A pressure sensor has to read the gas in a clean line without a pocket that traps air, and this block joins the two, at up to 17.2 bar. Measured from the line's axis, tubes of 12.7 mm outside and 10.2 mm bore are butt welded at both ends, 50.8 mm apart, by a weld head that grips at least 6.35 mm of round stub; the sensor cell, 15 mm across with a 13 mm recess in its face, is butt welded 13 mm above the axis, and a housing tube of 21.3 mm outside and 18 mm bore is welded on round it at 10.5 mm. The mounting surface lies 16 mm below the axis, and 1,000 blocks are needed a year.

The block is welded four times and touches the gas, so it is 316L, milled and turned from bar, then electropolished.

The 10.2 mm bore runs straight through, flush with the tubes. An 8 mm side passage, about 7 mm long, leads to the cell, short enough for a purge to sweep. It ends in a lip 15 mm outside, 13 mm inside and 1 mm deep, the same section as the cell's edge, so the butt weld leaves no crevice.

Round stubs 11.9 mm long give the weld head more than its 6.35 mm. Between them the body is 14 × 21 × 27 mm. That leaves 1.9 mm of steel under the bore and 9 mm of air above the mounting surface.

A 17.94 mm spigot, 1.5 mm high, centres the housing on its boss while it is welded.

The part in build123d (millimetres):

```python
"""Sensor block. The run lies along z, the boss along x."""

from build123d import *

UP = (Align.CENTER, Align.CENTER, Align.MIN)
TUBE_D = 12.7
TUBE_BORE = 10.2
BLOCK_L, BLOCK_W, BLOCK_H, BLOCK_RUN, BOSS_D, BOSS_H = 27, 21, 14, 25.4, 20.8, 10.5
HOUSING_BORE = 18
SPIGOT_H = 12
CELL_Z = 13
CELL_D = 15
CELL_BORE = 13
CELL_LIP = 1
TAP_D = 8
SPIGOT_D = HOUSING_BORE - 0.06


def half_section(*corners):
    """Sketch to revolve, through (diameter, z). A third number rounds that corner, or chamfers it if negative."""
    with BuildSketch(Plane.XZ) as sketch:
        Polygon(*[(d / 2, z) for d, z, *_ in corners], align=None)
        for d, z, size in (c for c in corners if len(c) == 3):
            corner = sketch.vertices().sort_by_distance((d / 2, z))[0]
            (fillet if size > 0 else chamfer)(corner, abs(size))
    return sketch.sketch.face()


half = BLOCK_L / 2
with BuildPart() as block:
    Box(BLOCK_H, BLOCK_W, BLOCK_L)
    revolve(half_section((0, -half), (26, -half, -2), (26, half, -2), (0, half)), mode=Mode.INTERSECT)
    Cylinder(TUBE_D / 2, 2 * BLOCK_RUN)
    with Locations(Plane.YZ):
        Cylinder(BOSS_D / 2, BOSS_H, align=UP)
        Cylinder(SPIGOT_D / 2, SPIGOT_H, align=UP)
        Cylinder(CELL_D / 2, CELL_Z, align=UP)
    with Locations(Plane.YZ.offset(CELL_Z)):  # side passage, and a lip for the cell's butt weld
        CounterBoreHole(TAP_D / 2, CELL_BORE / 2, CELL_LIP, CELL_Z)
    Hole(TUBE_BORE / 2)

result = block.part
```
